One person lifts an 11 kg survey board by a carrying handle on its side rail, sometimes by one handle alone. The handle is held by two M6 screws with 12 mm washers, 200.4 mm apart, on level seats in a foam deck. Fingers have to get under it, yet ropes and cables cross the deck, so it mustn't stand hard and proud. Expect wet hands, sun and frost. There are two to a board: 400 a year.

Heavy webbing gives way when a rope or a foot lands on it, and has no hard edge for the hand. The strip is 20 mm wide and 3 mm thick, cut with a beam that seals its edges and holes, then heat-set over a form so that it stands up by itself.

Its feet lie flat under the washers. From there it bends up 28° and arches to about 24 mm over the seats, which is room for fingers but snug with gloves.

Lifted by the middle, it draws into a shallow V about 29 mm high. The 110 N then pulls each half with roughly 200 N. Beside the 6.6 mm hole there are 13.4 × 3 = 40 mm² of webbing left, so the stress is 5 MPa. The ends are rounded about the screws.

The model, in build123d:

```python
"""Handle."""

import math
from build123d import *

HANDLE_ENDS = [(205, 10, 137), (217, 210, 137)]
HANDLE_W, HANDLE_T, HANDLE_FOOT, HANDLE_R, HANDLE_BEND, HANDLE_FLAT = 20, 3, 10, 25, 28, 5
DECK_HOLE = 6.6


def polar(radius, degrees, *z):
    return (radius * math.cos(math.radians(degrees)), radius * math.sin(math.radians(degrees)), *z)


HANDLE_SPAN = round(math.dist(*HANDLE_ENDS), 2)
HANDLE_ARCH = (HANDLE_SPAN / 2 - HANDLE_FOOT - polar(HANDLE_FLAT, HANDLE_BEND)[0]) / math.sin(math.radians(HANDLE_BEND)) - HANDLE_R - HANDLE_T

end, root = HANDLE_SPAN / 2 + HANDLE_W / 2 + 1, HANDLE_SPAN / 2 - HANDLE_FOOT
with BuildPart() as handle:
    with BuildSketch(Plane.XZ):
        with BuildLine():
            for z in (0, HANDLE_T):
                run = Line((-end, z), (-root, z))
                for radius, angle in ((HANDLE_R + HANDLE_T - z, HANDLE_BEND), (HANDLE_ARCH + z, -2 * HANDLE_BEND)):
                    bend = JernArc(run @ 1, run % 1, radius, angle)
                    run = Line(bend @ 1, bend @ 1 + (bend % 1) * HANDLE_FLAT)
                Line(JernArc(run @ 1, run % 1, HANDLE_R + HANDLE_T - z, HANDLE_BEND) @ 1, (end, z))
            for x in (-end, end):
                Line((x, 0), (x, HANDLE_T))
        make_face()
    extrude(amount=HANDLE_W, both=True)
    with BuildSketch(Plane.XY.offset(-1)):
        SlotCenterToCenter(HANDLE_SPAN, HANDLE_W)
        with GridLocations(HANDLE_SPAN, 0, 2, 1):
            Circle(DECK_HOLE / 2, mode=Mode.SUBTRACT)
    extrude(amount=50, mode=Mode.INTERSECT)

result = handle.part
```
